Inside each wheel module a short level shaft takes torque from a mitre gear to a chain sprocket. Peak torque is 27 N m, reversing, at up to 120 rpm. The chain then pulls across the shaft with 1,260 N, at 62 mm.

Positions run along the shaft from the point where its axis crosses the upright shaft's, positive toward the chain:

- Mitre gear, bore 15 mm, 5 mm keyway: 15 to 37 mm.
- 2 mm shim, then a 15 × 32 × 9 bearing at 39 to 48 mm, then another 2 mm shim.
- Sprocket, bore 15 mm, 5 mm keyway, 15 mm long: 50 to 65 mm.
- Second 15 × 32 × 9 bearing: −48 to −39 mm. Its inner ring is about 20 mm across at the face.

Everything on the chain side must be clamped into one stack. The far bearing needs 0.5 mm of end float each way. Near the crossing, keep within 12 mm of the axis, since the mating gear turns there and its teeth come to 12.7 mm. The module is closed and greased. Volume is 75 a year.

Gear, bearings and sprocket all have 15 mm bores, so the shaft is 15 mm at both ends with one 19 mm collar between. The collar runs from −38.5 to 15 mm. It gives the gear a 2 mm shoulder, stays below the far bearing's ring and clears the mating gear.

C45 bright bar is turned at both ends in a collet. Torque and chain pull together give about 190 MPa on the 12 mm left beside the gear's keyway, the most along the shaft.

The gear's key is 18 mm long and the sprocket's 12 mm, the most that its hub takes with a little metal at each end. The short key is the harder worked, at about 260 MPa on its 7 mm of straight flank.

The chain end stops at 64.5 mm, 0.5 mm inside the sprocket's face, so an end washer clamps the stack and not the shaft. The far seat is 10 mm long for a 9 mm ring, which gives the float. Both ends have M6 threads, 16 mm deep.

The model, in build123d:

```python
"""Cross shaft."""

import math
from typing import NamedTuple
from build123d import *

END_FLOAT = 0.5  # of the bearing away from the chain, each way
SPROCKET_L = 15
MITRE_FRONT = 15
MITRE_BACK = 37
SHAFT_D = 15
SHIM_T = 2
SPROCKET_Y = 50
FLIP = Rot(180, 0, 0)
HIGH = (Align.CENTER, Align.CENTER, Align.MAX)
THREAD_PITCH = {3: 0.5, 4: 0.7, 5: 0.8, 6: 1, 8: 1.25, 12: 1.5}  # M12 is a fine thread
TAP_DRILL = {3: 2.5, 4: 3.3, 5: 4.2, 6: 5, 8: 6.8, 12: 10.5}
EDGE = 0.5  # lead-in chamfer


class Holes(NamedTuple):
    """Equal holes. Each place is a mouth, with its z pointing out of the metal."""
    d: float
    places: list
    depth: float
    tapped: bool = False
    blind: bool = False
    sink: float = 0
    reamed: bool = False

    @property
    def drill_d(self):
        return TAP_DRILL[self.d] if self.tapped else self.d - 0.2 * self.reamed

    @property
    def drill_depth(self):
        return self.depth + self.blind * (math.ceil(3 * THREAD_PITCH[self.d]) if self.tapped else 1)


def drill(sets):
    for holes in sets:
        with Locations(*holes.places):
            Cylinder(holes.d / 2, holes.depth, align=HIGH, mode=Mode.SUBTRACT)
            if holes.blind:
                Cylinder(holes.drill_d / 2, holes.drill_depth, align=HIGH, mode=Mode.SUBTRACT)
                with Locations((0, 0, -holes.drill_depth)):
                    Cone(0, holes.drill_d / 2, 0.3 * holes.drill_d, align=HIGH, mode=Mode.SUBTRACT)
            if holes.sink:
                Cone(holes.d / 2, holes.sink / 2, (holes.sink - holes.d) / 2, align=HIGH, mode=Mode.SUBTRACT)


class Round(NamedTuple):
    """A turned shape along z: where it starts, then (diameter, up to z) outside and inside."""
    start: float
    outside: list
    inside: list = []
    edge: float = EDGE

    @property
    def end(self):
        return self.outside[-1][1]

    def contour(self, inner=False):
        """(r, z) from start to end, every outside corner chamfered but those of a groove."""
        steps, way = (self.inside, -1) if inner else (self.outside, 1)
        grooves = [] if inner else [k for k in range(1, len(steps) - 1) if steps[k - 1][0] > steps[k][0] < steps[k + 1][0]]
        line, z0 = [], self.start
        for k, (d, z1) in enumerate(steps):
            r = d / 2
            before, after = (not 0 <= n < len(steps) or way * (d - steps[n][0]) > 0 and n not in grooves for n in (k - 1, k + 1))
            line += [(r - way * self.edge, z0), (r, z0 + self.edge)] if before and self.edge else [(r, z0)]
            line += [(r, z1 - self.edge), (r - way * self.edge, z1)] if after and self.edge else [(r, z1)]
            z0 = z1
        return line


def half_section(points):
    with BuildSketch(Plane.XZ) as section:
        with BuildLine():
            Polyline(*points, close=True)
        make_face()
    return section.sketch


def turn(shape):
    inner = shape.contour(True) if shape.inside else [(0, shape.start), (0, shape.end)]
    revolve(half_section(shape.contour() + inner[::-1]), Axis.Z)


class Key(NamedTuple):
    """A DIN 6885 A key on the +x side of a shaft."""
    shaft_d: float
    width: float
    length: float
    z: float

    @property
    def floor(self):
        return self.shaft_d / 2 - {5: 3, 6: 3.5}[self.width]

    @property
    def roof(self):
        return self.floor + self.width + 0.3

    @property
    def place(self):
        return Pos(self.floor, 0, self.z) * Rot(0, 90, 0)


def key_seats(keys):
    for key in keys:
        with BuildSketch(Plane(key.place)) as slot:
            SlotOverall(key.length, key.width)
        extrude(slot.sketch, key.width, mode=Mode.SUBTRACT)


GEAR_KEY = Key(SHAFT_D, 5, 18, (MITRE_FRONT + MITRE_BACK) / 2)
SPROCKET_KEY = Key(SHAFT_D, 5, 12, SPROCKET_Y + SPROCKET_L / 2 - 0.5)
SHAFT_END = SPROCKET_Y + SPROCKET_L - 0.5
CROSS_BEARING_Y = MITRE_BACK + SHIM_T
CROSS_SHAFT = Round(-CROSS_BEARING_Y - 9 - END_FLOAT, [(SHAFT_D, END_FLOAT - CROSS_BEARING_Y), (19, MITRE_FRONT), (SHAFT_D, SHAFT_END)])


def end_threads(*places):
    return [Holes(6, list(places), 16, tapped=True, blind=True)]


CROSS_SHAFT_HOLES = end_threads(Pos(0, 0, SHAFT_END), Pos(0, 0, CROSS_SHAFT.start) * FLIP)
shape = CROSS_SHAFT
holes = CROSS_SHAFT_HOLES
keys = [GEAR_KEY, SPROCKET_KEY]

with BuildPart() as piece:
    turn(shape)
    key_seats(keys)
    drill(holes)

result = piece.part
```
